- Protects a laser, its fibre and beam optics from glass dust and hands, on a fast carriage. It comes off for alignment.
- Datum: the front left top corner of the shelf that it closes; x right, y back, z up.
- Shelf: 297 x 461 x 15. M4 threads in its side edges at z -6: left at y 103, 233, 438; right at y 23, 233, 438.
- Laser: x 128 to 288, y 23 to 353, 70 high.
- Optics clamps: 66 high.
- Mirror bulkhead: x 6 to 113, y -2 to 18, 69 high. A mirror housing is fixed to its front and stays outside: x 7 to 112, its back at y -2, its top at z 99.
- Cables and hoses come up through the shelf.
- Load: its own inertia at 5 m/s², and a hand leaning on it.
- 60 a year.

This is a lid that must lift straight off without disturbing the mirror in front. I fold it from one 2 mm DC01 blank as an open box, 302 x 466 x 92 outside. The corners stay unwelded, which saves a step but leaves slots 2.8 mm wide, where dust can enter. Aluminium tape closes them from inside, above the shelf.

The inside has 0.5 play a side round the shelf's outline. With none the box would bind, since the powder alone takes nearly 0.1 a side. The walls reach 12 mm down past its top, so they overlap the edge and cover the M4 threads. The roof's underside is 78 above the shelf, 8 clear of the laser.

The front wall is cut away from its left end to x 114, and the cutout runs on up through the bend and ends in the roof at y 3. The bulkhead stands in that opening, and the box can rise past it. At its right it has 1 mm to spare.

A strip of wall left above the bulkhead would overlap the mirror housing's back by 0.5, and catch on it as the lid rises. The roof's edge lies 5 behind the housing instead. That leaves 9 mm open above the bulkhead and 6.5 at its left. Foam 15 wide, stuck inside the lid after coating, closes these gaps: 12 thick under the roof, from the left wall to x 114, and 8 thick on the left wall, from there down to the shelf. A third strip, 8 thick, runs down the inside of the front wall beside the cutout, from roof to shelf. It reaches 2 past the wall's edge, over the 1 mm gap, so it is pressed in by 1 at the bulkhead's right end; above the bulkhead it meets the strip under the roof.

Six 4.5 mm holes in the side walls take the screws. None is in the roof, where dust would settle. Edges are brushed, since people handle the cover, and it is powder-coated.

The part in build123d (millimetres):

```python
"""Laser cover. The brief's datum, the shelf's front left top corner, lies at x 64, y -63, z 281 here."""

import functools
from collections import defaultdict
from typing import NamedTuple
from build123d import *

X = Vector(1, 0, 0)
CUT = Mode.SUBTRACT
piece = functools.cache
CLEARANCE = {3: 3.4, 4: 4.5, 5: 5.5, 6: 6.6, 8: 9}
COUNTERBORE = {3: 6.5, 4: 7.8, 5: 9.5, 6: 11, 8: 14.5}


def point(place, at):
    return (place * Pos(*at)).position


def heading(place, way):
    return point(place, way) - place.position


class Screws(NamedTuple):
    """Like screws or dowels. Their points lie on the face where the thread begins; they go in along way."""

    d: int
    length: int
    grip: float
    points: list
    way: Vector
    sunk: float = 0
    kind: str = "Cap screw"
    lock: bool = False  # pre-coated with thread lock

    def moved(self, *places):
        return self._replace(points=[point(place, p) for place in places for p in self.points], way=heading(places[0], self.way))

    def within(self, place):
        return self.moved(place.inverse())

    def back(self, distance):
        return [Vector(p) - self.way * distance for p in self.points]


def grid(xs, ys, zs):
    return [(x, y, z) for x in xs for y in ys for z in zs]


SHEET = 2  # panels, rims and covers; the inner bend radius is the same
BEND = 2 * SHEET  # what a bend takes of a face
EDGE_BREAK, HAND_HOLE = 0.3, 50  # cut edges of pieces that are too large to tumble are brushed, also in holes that a hand gets into
SHELF_Z = 266
SHELF = ((64, 361), (-63, 398), 15)
COVER_Z, COVER_PLAY = (269, 361), 0.5  # play on each side of the shelf, for the folds and the powder
COVER_SCREWS = [Screws(4, 8, SHEET + COVER_PLAY, grid([x], (front, 170, 375), [SHELF_Z + 9]), way, kind="Button screw", lock=True) for x, front, way in zip(SHELF[0], (40, -40), (X, -X))]
FOLD_X = 128
BULKHEAD = ((-58, 49), 20, 26)  # width, thickness, height above the beam


def prism(axis, outline, span, mode=Mode.ADD):
    """An outline extruded along x (points are y, z), y (x, z) or z (x, y). A third number rounds that corner."""
    low, high = sorted(span)
    plane = {"x": Plane.YZ.offset(low), "y": Plane.XZ.offset(-high), "z": Plane.XY.offset(low)}[axis]
    with BuildSketch(plane) as section:
        Polygon(*[p[:2] for p in outline], align=None)
        for u, v, radius in (p for p in outline if len(p) > 2 and p[2]):
            fillet(section.vertices().sort_by_distance((u, v, 0))[0], radius)
    extrude(section.sketch, amount=high - low, dir=plane.z_dir, mode=mode)


def block(x, y, z, mode=Mode.ADD):
    with Locations(tuple(sum(span) / 2 for span in (x, y, z))):
        Box(*(abs(span[1] - span[0]) for span in (x, y, z)), mode=mode)


def rods(d, points, way, length, mode=Mode.ADD):
    with Locations(*[Plane(Vector(p), z_dir=way).location for p in points]):
        Cylinder(d / 2, length, align=(Align.CENTER, Align.CENTER, Align.MIN), mode=mode)


def holes(d, points, way, depth):
    rods(d, points, way, depth, CUT)


def offset_line(path, distance):
    """The line that runs a distance to the left of path."""
    normals = [(Vector(*b) - Vector(*a)).normalized().rotate(Axis.Z, 90) for a, b in zip(path, path[1:])]
    pairs = zip([normals[0], *normals], [*normals, normals[-1]])
    return [tuple(Vector(*p) + (a + b) * (distance / (1 + a.dot(b))))[:2] for p, (a, b) in zip(path, pairs)]


def folded(axis, path, span, thickness=SHEET):
    """Sheet folded along path, with the metal on its left; the inner radius is one thickness."""
    turns = [0, *((b[0] - a[0]) * (c[1] - b[1]) - (b[1] - a[1]) * (c[0] - b[0]) for a, b, c in zip(path, path[1:], path[2:])), 0]
    right = [(*p, turn and thickness * (2 if turn > 0 else 1)) for p, turn in zip(path, turns)]
    left = [(*p, turn and thickness * (1 if turn > 0 else 2)) for p, turn in zip(offset_line(path, thickness), turns)]
    prism(axis, right + left[::-1], span)


def break_edges(sheet, size, thickness=SHEET):
    """Chamfers a sheet's outline and windows on both sides. Short arcs and small holes are drawn square"""
    if not size:
        return
    faces_at, wedges = defaultdict(list), []
    for face in sheet.faces():
        for edge in face.edges().filter_by(GeomType.LINE):
            faces_at[edge].append(face)
    for edge, faces in faces_at.items():
        start, end = edge @ 0, edge @ 1
        a, b = faces[0].normal_at(start) * size, faces[-1].normal_at(start) * size
        if abs(a.get_angle(b) - 90) < 1 and abs(edge.length - thickness) > 0.01:
            wedges.append(Solid.extrude(Face(Wire.make_polygon([start + a + b, start + a - 2 * b, start + b - 2 * a])), end - start))
    add(wedges, mode=CUT)
    if rims := sheet.edges().filter_by(GeomType.CIRCLE).filter_by(lambda rim: rim.is_closed and 2 * rim.radius > HAND_HOLE):
        chamfer(rims, size)


def clearance(*groups):
    """Clearance holes, counterbored where the heads are sunk."""
    for screws in groups:
        holes(CLEARANCE[screws.d], screws.points, -screws.way, screws.grip)
        if screws.sunk:
            holes(COUNTERBORE[screws.d], screws.back(screws.grip), -screws.way, screws.sunk)


@piece
def make_laser_cover(edge=EDGE_BREAK):
    """Tape closes its corner slots, and foam the gaps round the bulkhead; neither is drawn"""
    (x0, x1), (y0, y1) = ((low - SHEET - COVER_PLAY, high + SHEET + COVER_PLAY) for low, high in SHELF[:2])
    low, top = COVER_Z
    with BuildPart() as cover:
        folded("y", [(x1, low), (x1, top), (x0, top), (x0, low)], (y0 + BEND, y1 - BEND))
        folded("x", [(y1, low), (y1, top), (y0, top), (y0, low)], (x0 + BEND, x1 - BEND))
        block((x0 - 1, FOLD_X + BULKHEAD[0][1] + 1), (y0 - 1, SHELF[1][0] + 3), (low - 1, top + 1), CUT)  # round the bulkhead, and into the roof to clear the mirror housing
        clearance(*COVER_SCREWS)
        break_edges(cover, edge)
    return cover.part


result = make_laser_cover()
```
